Four legs on one flank of a toy are swung by a part that a wheel pushes fore and aft. Axes: x forwards from the wheel axis, y out from the middle, z up from the floor, in mm.

- Drive: a 3.8 mm round peg on the wheel, from y 19 to 21.7, circling at 1.2 radius round x 0, z 15, at 250 rpm.
- Guides: rails with faces at y 19.4 (x ±16 to ±19, up to z 13) and y 23.2 (x -16 to 16, up to z 11.7); runners at z 9.95. A strip lies above at z 22.7.
- Driven: four 3.6 mm pins hanging down to z 13.7 from arms at z 16.5. Their x, y with the part fully forward, then fully back: 12.5, 21.9 and 12.8, 25.0; 7.2, 21.6 and 4.8, 21.9; -4.5, 22.2 and -6.9, 21.6; -15.0, 21.6 and -14.6, 23.7.
- A foot pushed aside loads a front or rear pin with up to 73 N.
- 50,000 a year; greased, no upkeep.

Subtracting the 2.4 mm stroke from the pin positions gives the slots. The two middle pins keep their x on the part, so they get short cross slots. The front and rear pins move diagonally, so theirs slant at about 49° and 36° to the travel. Each slot is 3.75 mm wide, 0.15 mm more than its pin, with 1.2 mm walls.

The body is a 40 mm bar, 3.6 mm wide, with 0.1 mm of play at each guide. The slots that reach further out overhang the outer rail from 12 mm up.

The peg runs in an upright yoke, 3.95 mm wide and open at the top, so only its fore-and-aft motion passes on. That slot cuts deep into the bar, so a shelf out to y 25.4 ties the yoke to the middle slots on either side.

Greased acetal slides well on the rails and pins. Moulding makes all the slots in one shot, with the parting just under their floors.

The part in build123d (millimetres):

```python
"""Left slider."""

import math
from collections import namedtuple
from build123d import *

SIDES = (1, -1)  # left, right
DRAFT, LEAD_IN = 0.6, 0.3
Leg = namedtuple("Leg", "pivot heading mouth hip knee crest ankle tip")
FRONT = Leg((27.5, 22), 2.5, 15, 21, (35, 77), (74, 69), (118, 56), (135, 9))
SECOND = Leg((7, 30), 83, 11.5, 22, (39, 74), (62, 75), (98, 71), (114, 22))
THIRD = Leg((-7.5, 30), 102.5, 11.5, 18, (32, 79), (67, 80), (98, 74), (115, 35))
REAR = Leg((-29.5, 25.5), 161, 15, 22, (29, 78), (76, 78), (115, 70), (120, 9))
LEGS = {"front": FRONT, "second": SECOND, "third": THIRD, "rear": REAR}
THROW = 1.2
HUB_TOP = 22.5
MIDDLE_ARM = 8.4
END_ARM = 15
END_TAIL_TURN = 8
TAIL_PIN_D = 3.6
END_SWING = {"front": 6, "rear": -4}  # the rear legs swing against the others, as far as the third legs and the abdomen leave room
SLIDER_X = 20
SLIDER_Y = (19.5, 23.1)
SLIDER_Z = (10, 16)
SLOT_MOUTH = 3
SHELF_Y, SHELF_Z, SLOT_FLOOR, SLOT_PLAY, SLOT_SPARE, SLOT_WALL, YOKE_WALL = 25.4, 12, 13.4, 0.15, 0.4, 1.2, 1.1  # the play is at a pin's tip; its draft leaves 0.1 at the root
CRANK_D = 3.8
CRANK_LENGTH = 2.7
AXLE_Z = 15
WHEEL_Y = 13
WHEEL_W = 6


def polar(length, angle, start=(0, 0)):
    return start[0] + length * math.cos(math.radians(angle)), start[1] + length * math.sin(math.radians(angle))


def lean(height, draft=DRAFT):
    return abs(height) * math.tan(math.radians(draft))


def prism(corners, z0, z1, draft=0):
    """A polygon that has these corners at z1 and is wider toward z0."""
    points, wide = [Vector(*c) for c in corners], []
    hand = math.copysign(1, sum(a.cross(b).Z for a, b in zip(points, points[1:] + points[:1])))
    for before, corner, after in zip(points[-1:] + points, points, points[1:] + points[:1]):
        a, b = (way.normalized().cross(Vector(0, 0, hand)) for way in (corner - before, after - corner))
        wide.append(corner + (a + b) * (lean(z1 - z0, draft) / (1 + a.dot(b))))
    return Solid.make_loft([Wire.make_polygon([(p.X, p.Y, z) for p in ring]) for ring, z in ((wide, z0), (points, z1))], ruled=True)


def slab(x0, x1, y0, y1, z0, z1, draft=0):
    return prism([(x0, y0), (x1, y0), (x1, y1), (x0, y1)], z0, z1, draft)


def heading(name, stroke):
    """A leg's heading from the nose with its slider forward (stroke 1) or back (stroke -1)."""
    if name in END_SWING:
        return LEGS[name].heading + stroke * END_SWING[name]
    return math.degrees(math.acos(math.cos(math.radians(LEGS[name].heading)) - stroke * THROW / MIDDLE_ARM))


def tail_pin(name, stroke):
    arm, turn = (END_ARM, -math.copysign(END_TAIL_TURN, END_SWING[name])) if name in END_SWING else (MIDDLE_ARM, 0)
    return Vector(*polar(-arm, heading(name, stroke) + turn, LEGS[name].pivot))


def slot_line(name):
    """The middle, the direction and the length between centres of a pin's slot in the left slider."""
    ahead, back = (tail_pin(name, stroke) - Vector(stroke * THROW, 0) for stroke in SIDES)
    return (ahead + back) / 2, (ahead - back).normalized(), (ahead - back).length + SLOT_SPARE


def yoke_slot():
    half = (CRANK_D + SLOT_PLAY) / 2
    return slab(-half, half, SLIDER_Y[0] - 1, WHEEL_Y + WHEEL_W + CRANK_LENGTH + 0.4, HUB_TOP + 1, AXLE_Z - THROW - half - 0.2, DRAFT)


side = 1

(y0, y1), (z0, z1), yoke = SLIDER_Y, SLIDER_Z, (CRANK_D + SLOT_PLAY) / 2
with BuildPart() as part:
    add(slab(-SLIDER_X, SLIDER_X, y0, y1, z0, z1))
    add(slab(slot_line("third")[0].X, slot_line("second")[0].X, y0, SHELF_Y, SHELF_Z, z1))  # ties the yoke to the middle slots
    add(slab(-yoke - YOKE_WALL, yoke + YOKE_WALL, y0 + 0.15, y1 + 0.1, z1, HUB_TOP, DRAFT))
    for wall, floor, mode in ((SLOT_WALL, SHELF_Z, Mode.ADD), (0, SLOT_FLOOR, Mode.SUBTRACT)):
        with BuildSketch(Plane.XY.offset(floor)):
            for middle, way, length in map(slot_line, LEGS):
                with Locations(middle):
                    SlotCenterToCenter(length, TAIL_PIN_D + SLOT_PLAY + 2 * wall, rotation=math.degrees(math.atan2(way.Y, way.X)))
        extrude(amount=z1 - floor, mode=mode)
    split(bisect_by=Plane.XZ.offset(-y0), keep=Keep.BOTTOM)
    for middle, way, length in map(slot_line, LEGS):  # each slot opens through the inner face
        end = middle - way * math.copysign(length / 2, way.Y)
        add(slab(end.X - SLOT_MOUTH / 2, end.X + SLOT_MOUTH / 2, y0 - 1, end.Y, SLOT_FLOOR, z1), mode=Mode.SUBTRACT)
    add(yoke_slot(), mode=Mode.SUBTRACT)
    chamfer(part.edges().group_by(Axis.Z)[-1].filter_by(Axis.Y).sort_by(Axis.X)[1:3], LEAD_IN)
    if side < 0:
        mirror(about=Plane.XZ, mode=Mode.REPLACE)

result = part.part
```
